- Closes the rear of a robot joint's motor, holds the shaft's rear bearing and carries the brake.
- Datum: the end face of the motor's tube, positive toward the motor.
- Tube: 85.05 mm bore, 92.3 mm outside. Three M3 screws come in radially through it at +4.5 mm, 120° apart.
- Windings end at +10.5 mm.
- Bearing 35 × 47 × 7 mm, from +2 to +9 mm. It must slide, pushed toward the motor by a wave washer 2 mm high, with 220 N.
- Brake: 72 mm across, seated at -2 mm, centred, with three M3 screws and a 3 mm dowel on a 65 mm circle. Brake torque 2 N m.
- The motor's leads, 4.7 mm thick together and with their plug already fitted, have to get past.
- 1,200 a year.

The plate has to keep bearing, tube and brake on one axis, so it is a turned disc, in 6061-T6, anodised. An 85 mm spigot fills the tube's bore and ends 1.5 mm short of the windings. A 92 mm rim stops against the tube's end and sets the depth.

The bearing bore is 47.01 mm, a sliding fit. It ends in a 2 mm lip that takes the wave washer's 220 N, with a 40 mm hole that clears the shaft by 2.5 mm.

On the back the rim stands up 1.5 mm round a 72 mm recess. That centres the brake, so its screws only clamp and the dowel only sets the angle. The radial threads are 7 mm deep and lie at other angles than the brake's, so the holes don't meet.

A closed hole for the leads would have to pass their plug. I mill a 7 mm notch that is open to the edge, and the leads are laid in from the side.

The part in OpenSCAD (millimetres):

```openscad
/*
Shoulder bearing plate. The end face of the motor's tube lies at z = -47, and +z points toward the motor.
*/

$fn = 96;
EPS = 0.01;

PRESS = 0.01;  // bearing seats; shoulders and preload locate the rings
LEAD = 0.5;  // lead-in chamfers
SCREW = 3;
PITCH = 0.5;
THREAD_DEPTH = 7;  // of blind threads
FLANGE = 4;  // of the motor housing
BEARING_WIDTH = 7;
WASHER_HEIGHT = 2;
WINDING_GAP = 1.5;
PLATE = 11;
PLATE_RIM = 2;
BRAKE_PILOT = 1.5;  // bearing plate and harness guide each have a rim round the brake
DOWEL = 3;
BRAKE_DOWEL_DEPTH = 5;
BRAKE_DOWEL_ANGLE = 60;
BRAKE_ANGLE = 30;
RADIAL_ANGLES = [0, 120, 240];
MOTOR_LEAD_ANGLE = 300;
NOTCH = 7;

motor_d = 85;
stack = 20;
winding = 5.5;  // overhang at each end
sleeve_d = 93;
journal = 35;
brake_d = 72;

bearing_d = journal + 12;
brake_circle = brake_d - 7;
stack_front = -FLANGE - WINDING_GAP - winding;
stack_back = stack_front - stack;
plate_front = stack_back - winding - WINDING_GAP;
plate_back = plate_front - PLATE;
sleeve_back = plate_back + PLATE_RIM;
radial_z = (plate_front + sleeve_back) / 2;

spigot = motor_d / 2;
seat = (bearing_d + PRESS) / 2;
floor_z = plate_front - BEARING_WIDTH - WASHER_HEIGHT;
rim = sleeve_d / 2 - 0.5;
back = plate_back - BRAKE_PILOT;

// Places on a pitch circle, facing -z.
module around(circle, count, z = 0, start = 0) {
    for (k = [0 : count - 1])
        rotate([0, 0, start + k * 360 / count])
            translate([circle / 2, 0, z])
                rotate([180, 0, 0])
                    children();
}

// Places on a cylinder, facing outward.
module radial(radius, z, angles) {
    for (a = angles)
        rotate([0, 0, a])
            translate([radius, 0, z])
                rotate([0, 90, 0])
                    children();
}

module drill(diameter, depth) {
    translate([0, 0, -depth])
        cylinder(d = diameter, h = depth + EPS);
}

// Blind thread, with the tap drill three pitches deeper.
module tap(size, depth) {
    drill(size - PITCH, depth + 3 * PITCH);
    drill(size, depth);
}

// Slot with a round end, open along its +x.
module notch(depth) {
    translate([0, 0, -depth - EPS])
        linear_extrude(depth + 2 * EPS) {
            circle(d = NOTCH);
            translate([0, -NOTCH / 2])
                square([2 * NOTCH, NOTCH]);
        }
}

// Half section, as (radius, z).
module section() {
    polygon([
        [seat, plate_front - LEAD],
        [seat + LEAD, plate_front],
        [spigot - LEAD, plate_front],
        [spigot, plate_front - LEAD],
        [spigot, sleeve_back],
        [rim, sleeve_back],
        [rim, back + LEAD],
        [rim - LEAD, back],
        [brake_d / 2 + 0.3, back],
        [brake_d / 2, back + 0.3],
        [brake_d / 2, plate_back],
        [seat - 3.5, plate_back],
        [seat - 3.5, floor_z],
        [seat, floor_z]
    ]);
}

difference() {
    rotate_extrude($fn = 360)
        section();

    around(brake_circle, 3, plate_back, BRAKE_ANGLE)
        tap(SCREW, THREAD_DEPTH);

    around(brake_circle, 1, plate_back, BRAKE_DOWEL_ANGLE)
        drill(DOWEL - 0.02, BRAKE_DOWEL_DEPTH);

    radial(motor_d / 2, radial_z, RADIAL_ANGLES)
        tap(SCREW, THREAD_DEPTH);

    // The motor's leads are laid into it from the side, with their plug on.
    around(brake_d + 4, 1, back, MOTOR_LEAD_ANGLE)
        notch(PLATE + BRAKE_PILOT);
}
```
